This lower shell of a plug-in server supply, 73.5 wide (x), 185 long (y) and 40 high (z) from its front lower left corner, carries everything inside and takes a 100 N forward pull from a handle on 2.2 mm tenons at y -3.6, z 20, in faces 35 apart about x 21.3. Its front holds a 40 mm square fan at x 21.3, z 20 (holes 32 apart), an upright 27.5 x 20 snap-in inlet at x 53.5, z 22, and a 3.6 light at x 67.7, z 4.9. Posts of 4.2 stand at x, y = 7.5 and 66, 35.5 and 177; 15, 103.5; 65, 23.5. A latch strip at z 18.9, riveted to the right wall at y 49 and 64, swings 4.6 inward at the front and puts teeth out at y 7.4 to 15.8. A cover hooks on at the right and screws on at x 69.3, y 5.8 and at the left, y 39 and 172, z 35. Yearly need is 200,000, without welding.

One blank of 0.8 mm galvanised DX51D, from a progressive die, gives floor, side walls and front wall. The fan is as tall as the shell, so the floor is cut away beneath it and the front wall carries it, with a guard of four slanting spokes.

Welding is out, so the front wall's tabs are riveted: two behind the right wall, and two joggled ones behind the left. Countersinks keep the outside flush. The rivet holes are 3.1 mm right through wall and tab: cut only two sheets deep, they would end 0.02 mm short of the four tabs' inner faces and leave a skin there with a 0.9 mm hole.

The handle's ears are folded out of the front wall. Beside the right one only 3.25 mm of wall is left before the inlet opening. Half the pull would bend that flat strip at about 660 MPa; a flange 4.8 mm deep along the opening lowers it to about 75.

The latch's opening in the front wall ends 4.6 mm inside the resting strip and so is its stop. Two lips on the right wall take the cover's hooks, a drawn collar on the front flange takes one of its three M3 screws, and 1 mm reliefs end the bends.

The model, in CadQuery:

```python
"""Base."""

import cadquery as cq
import math

W, L, H = 73.5, 185, 40
T, R = 0.8, 0.65  # galvanised sheet and its inside bend radius
BEND = T + R
RELIEF = 1  # width of the slots beside flanges
LAP_GAP = 0.02  # between the corner tabs and the wall that they are riveted to
WALL_END = L - T - 0.2  # the rear grille bears on the walls' ends
HOOKS, LIP_L, LIP_IN = (81.5, 166.5), 4.5, 2.3  # lips on the right wall, over the cover's fingers
NOTCH_L = 8.3
NOTCH_D = 2.3
GAP_Y, GAP_L = 65, 21  # long notch in the right wall's top edge
LEFT_FROM, LAP_Y, LAP_Z, LAP_W = 8, 12.5, 10.4, 6.4  # two joggled tabs, riveted behind the left wall, lie in the fan's side pockets
REAR_LIP_W, EDGE_GAP = 48, 1.2  # lip and grille stay this far from the card edge
TOP_SCREW = (69.3, 5.8)
SIDE_SCREWS, SIDE_SCREW_Z = (39, 172), 35  # in the left wall
SCREW_SINK, SCREW_CONE, RIVET_SINK = (5.3, 3.4), 120, (4.1, 3.1)  # countersinks: mouth, hole
COLLAR_H = 1
STIFFENER = (4.8, 19.5)  # flange between fan and inlet that takes the handle's pull: depth, length
FAN_X, FAN_Z = 21.3, 20
FAN = 40
FAN_D = 28
FAN_PITCH = 32
FAN_CUT = (FAN_X + FAN / 2 + 0.6, T + FAN_D + 0.7)  # floor and cover are cut away to here
GUARD_HUB, GUARD_PAD, SPOKE = 21, 11.3, 2  # 4
EAR_X, EAR_ROOT, EAR_R, PIVOT_Y = 17.5, 8, 3.1, -3.6  # EAR_X: from the fan's axis to an ear's inner face
TENON_D = 2.2
PIVOT_PLAY = 0.1
LATCH_Z = 18.9
LATCH_T = 0.8
LATCH_RIVETS = ((49, 2.6), (64, -0.4))  # y, and z from the strip's middle
LATCH_ROOT = 46.5
LATCH_SWING = 5.7
TOOTH_Y = 7.4
TOOTH_L = 8.4
TOOTH_Z = 6.6
WINDOW_X, WINDOW_H = W - T - LATCH_T - LATCH_ROOT * math.tan(math.radians(LATCH_SWING)), 16.4  # its edge is the stop
CORNER_Y, CORNER_Z, CORNER_TAB = 4.6, 12.4, 8.1
RIVETS = [(CORNER_Y, LATCH_Z + s * CORNER_Z) for s in (-1, 1)] + [(y, LATCH_Z + z) for y, z in LATCH_RIVETS]
INLET_X = 53.5
INLET_Z = 22
INLET_CUT = (27.5, 20)
LIGHT_X, LIGHT_Z, LIGHT_D = 67.7, 4.9, 3.6
BOARD_Z = 8
BOARD_SCREWS = [*[(x, y) for x in (7.5, W - 7.5) for y in (35.5, 177)], (15, 103.5)]  # the last at mid-span
EARTH_POST = (65, 23.5)
POST_D = 4.2  # the standoffs are drawn without the heads that clinch flush into the floor
FRONT = "XZ"  # sketches in x and z; extrudes forward
RIGHT_WALL = cq.Workplane("YZ", origin=(W, 0, 0))
LEFT_WALL = cq.Workplane(cq.Plane((0, 0, 0), (0, 1, 0), (-1, 0, 0)))


def block(xs, ys, zs):
    """A box between two values on each axis."""
    size = [abs(b - a) for a, b in (xs, ys, zs)]
    return cq.Workplane().box(*size, centered=False).translate((min(xs), min(ys), min(zs)))


def folded(plane, path, span, t=T, r=R):
    """Sheet bent along a middle line that lies in plane, reaching over span along the plane's normal."""
    points = [cq.Vector(*p) for p in path]
    ways = [(b - a).normalized() for a, b in zip(points, points[1:])]
    corners = list(zip(points, ways[:1] + ways, ways + ways[-1:]))  # each point, with the way in and the way out
    left, right = (
        [p + cq.Vector(-(a + b).y, (a + b).x) * (side * t / 2 / (1 + a.dot(b))) for p, a, b in corners]
        for side in (1, -1)
    )
    width = span[1] - span[0]
    sheet = cq.Workplane(plane).workplane(offset=span[0]).polyline([*right, *reversed(left)]).close().extrude(width)
    for (_, a, b), *sides in list(zip(corners, left, right))[1:-1]:
        for corner, radius in zip(sides, (r, r + t) if a.cross(b).z > 0 else (r + t, r)):
            middle = sheet.plane.toWorldCoords(corner + cq.Vector(0, 0, width / 2))
            sheet = sheet.edges(cq.selectors.NearestToPointSelector(middle.toTuple())).fillet(radius)
    return sheet


def about(middle, size):
    return middle - size / 2, middle + size / 2


def polar(r, angle):
    return r * math.cos(math.radians(angle)), r * math.sin(math.radians(angle))


def tapped_collar():
    """The metal of an M3 collar, drawn down from a sheet whose upper face is z = 0."""
    return cq.Workplane().circle((3 + T) / 2).extrude(-(T + COLLAR_H))


mid, right, top = T / 2, W - T, H - T
guard_end, ear_bend, front_end = FAN_CUT[0], EAR_X + BEND, right - LAP_GAP - BEND

# between the guard's rim, spokes and hub
pad_pitch = 2 * GUARD_PAD + 12
pads = cq.Workplane(FRONT).rarray(pad_pitch, pad_pitch, 2, 2).rect(12, 12).extrude(-T).edges("|Y").fillet(1.5)
(x0, z0), (x1, z1) = polar(GUARD_HUB / 2 - 1, 25), polar(ear_bend - 1, 44)
spoke = (
    cq.Workplane(FRONT)
    .center((x0 + x1) / 2, (z0 + z1) / 2)
    .slot2D(math.hypot(x1 - x0, z1 - z0) + SPOKE, SPOKE, math.degrees(math.atan2(z1 - z0, x1 - x0)))
    .extrude(-T)
)
openings = (
    cq.Workplane(FRONT).circle(ear_bend).extrude(-T)
    .union(cq.Workplane(FRONT).rect(2 * GUARD_PAD, FAN + 2).extrude(-T))
    .union(cq.Workplane(FRONT).rect(2 * ear_bend, EAR_ROOT + 2 * RELIEF).extrude(-T))
    .cut(pads)
)
for i in range(4):
    openings = openings.cut(spoke.rotate((0, 0, 0), (0, 1, 0), 90 * i))
openings = openings.cut(cq.Workplane(FRONT).circle(GUARD_HUB / 2).extrude(-T))

ear_outline = (
    cq.Workplane("YZ")
    .moveTo(PIVOT_Y, EAR_R)
    .threePointArc((PIVOT_Y - EAR_R, 0), (PIVOT_Y, -EAR_R))
    .lineTo(-R, -EAR_ROOT / 2)
    .lineTo(T, -EAR_ROOT / 2)
    .lineTo(T, EAR_ROOT / 2)
    .lineTo(-R, EAR_ROOT / 2)
    .close()
    .extrude(FAN)
    .cut(cq.Workplane("YZ").center(PIVOT_Y, 0).circle((TENON_D + PIVOT_PLAY) / 2).extrude(FAN))
)
ear = folded(
    "XY", [(ear_bend + 0.5, mid), (EAR_X + mid, mid), (EAR_X + mid, PIVOT_Y - EAR_R - 1)], about(0, EAR_ROOT)
).intersect(ear_outline)

# floor and side walls
base = (
    folded(FRONT, [(mid, H), (mid, mid), (W - mid, mid), (W - mid, H)], (-WALL_END, 0))
    .cut(block((0, FAN_CUT[0]), (0, FAN_CUT[1]), (0, BEND + RELIEF)))
    .cut(block((0, W - BEND), (0, BEND), (0, T)))
    .cut(block((front_end, W), (0, BEND + RELIEF), (0, BEND + RELIEF)))
    .cut(block((0, T), (0, LEFT_FROM), (0, H)))
)

# lips and notches for the cover
base = base.cut(block((right, W), about(GAP_Y, GAP_L), (H - NOTCH_D, H)))
for y in HOOKS:
    base = (
        base.cut(block((right, W), (y - RELIEF, y + LIP_L), (H - BEND, H)))
        .cut(block((right, W), (y + LIP_L, y + LIP_L + NOTCH_L), (H - NOTCH_D, H)))
        .union(folded(FRONT, [(W - mid, H - 3), (W - mid, H - mid), (W - LIP_IN, H - mid)], (-y - LIP_L, -y)))
    )

# rear lip: it keeps the air from passing under the board
base = base.cut(block(about(W / 2, REAR_LIP_W + 2 * RELIEF), (L - BEND, L), (0, T))).union(
    folded("YZ", [(L - 3, mid), (L - mid, mid), (L - mid, BOARD_Z - EDGE_GAP)], about(W / 2, REAR_LIP_W))
)

# front wall with guard, inlet opening and latch window
base = (
    base.union(folded("YZ", [(3, mid), (mid, mid), (mid, 3)], (guard_end, front_end)))
    .union(block((BEND, guard_end), (0, T), (BEND + RELIEF, H)))
    .union(block((BEND, guard_end - RELIEF), (0, T), (0.5, 3)))
    .union(block((guard_end, front_end), (0, T), (BEND, top)))
    .cut(block((WINDOW_X, right), (0, T), about(LATCH_Z, WINDOW_H)))
    .cut(block((TOP_SCREW[0] - 4.6, right), (0, T), (top - BEND, H)))
    .cut(openings.translate((FAN_X, 0, FAN_Z)))
    .cut(cq.Workplane(FRONT).center(FAN_X, FAN_Z).rarray(FAN_PITCH, FAN_PITCH, 2, 2).circle(2.1).extrude(-T))
    .cut(
        cq.Workplane(FRONT)
        .center(INLET_X, INLET_Z)
        .rect(INLET_CUT[1], INLET_CUT[0])
        .extrude(-T)
        .edges("|Y")
        .fillet(2)
    )
    .cut(cq.Workplane(FRONT).center(LIGHT_X, LIGHT_Z).circle(LIGHT_D / 2).extrude(-T))
)
for angle in (0, 180):
    base = base.union(ear.rotate((0, 0, 0), (0, 1, 0), angle).translate((FAN_X, 0, FAN_Z)))
edge = INLET_X - INLET_CUT[1] / 2
base = base.cut(block((edge - BEND, edge), (0, T), about(INLET_Z, STIFFENER[1] + 2 * RELIEF))).union(
    folded("XY", [(edge - 2, mid), (edge - mid, mid), (edge - mid, STIFFENER[0])], about(INLET_Z, STIFFENER[1]))
)

# the front wall's flanges: left, two at the right, and one on top for the cover's screw
base = base.union(folded("XY", [(2, mid), (mid, mid), (mid, LEFT_FROM - 0.3)], (BEND + RELIEF, H)))
for s in (-1, 1):
    lap_z, lap_x = FAN_Z + s * LAP_Z, T + mid + LAP_GAP
    lap = [(mid, LEFT_FROM - 4), (mid, LEFT_FROM - 2.8), (lap_x, LEFT_FROM - 0.4), (lap_x, LAP_Y + 3.5)]
    zs = sorted(LATCH_Z + s * z for z in (WINDOW_H / 2, WINDOW_H / 2 + CORNER_TAB))
    tab = [(right - 2, mid), (right - mid - LAP_GAP, mid), (right - mid - LAP_GAP, CORNER_TAB + 0.5)]
    base = (
        base.cut(block((0, T), (LEFT_FROM - 4, LEFT_FROM), about(lap_z, LAP_W + 2 * RELIEF)))
        .union(folded("XY", lap, about(lap_z, LAP_W)))
        .union(folded("XY", tab, zs))
    )
base = (
    base.union(
        folded(
            "YZ",
            [(mid, top - 2), (mid, top - mid), (TOP_SCREW[1] + 4, top - mid)],
            (TOP_SCREW[0] - 3.6, front_end),
        )
    )
    .union(block((front_end, right - 0.1), (BEND + RELIEF, TOP_SCREW[1] + 4), (top - T, top)))
    .union(tapped_collar().translate((*TOP_SCREW, top)))
    .copyWorkplane(cq.Workplane("XY", origin=(0, 0, top)))
    .pushPoints([TOP_SCREW])
    .hole(3, T + COLLAR_H)
)

# tooth slots, rivet and screw holes
for s in (-1, 1):
    base = base.cut(
        block((right, W), (TOOTH_Y - 1, TOOTH_Y + TOOTH_L + 0.8), about(LATCH_Z + s * (TOOTH_Z - 0.55), 2.1))
    )
base = (
    base.copyWorkplane(LEFT_WALL)
    .pushPoints([(LAP_Y, s * LAP_Z - FAN_Z) for s in (-1, 1)])
    .cskHole(RIVET_SINK[1], RIVET_SINK[0], 90, 3 * T)  # right through the tabs, which lie LAP_GAP off the wall
    .copyWorkplane(RIGHT_WALL)
    .pushPoints(RIVETS)
    .cskHole(RIVET_SINK[1], RIVET_SINK[0], 90, 3 * T)
    .copyWorkplane(LEFT_WALL)
    .pushPoints([(y, -SIDE_SCREW_Z) for y in SIDE_SCREWS])
    .cskHole(SCREW_SINK[1], SCREW_SINK[0], SCREW_CONE, T)
    .copyWorkplane(cq.Workplane("XY", origin=(0, 0, T)))
    .pushPoints([*BOARD_SCREWS, EARTH_POST])
    .hole(POST_D, T)
)

result = base
```
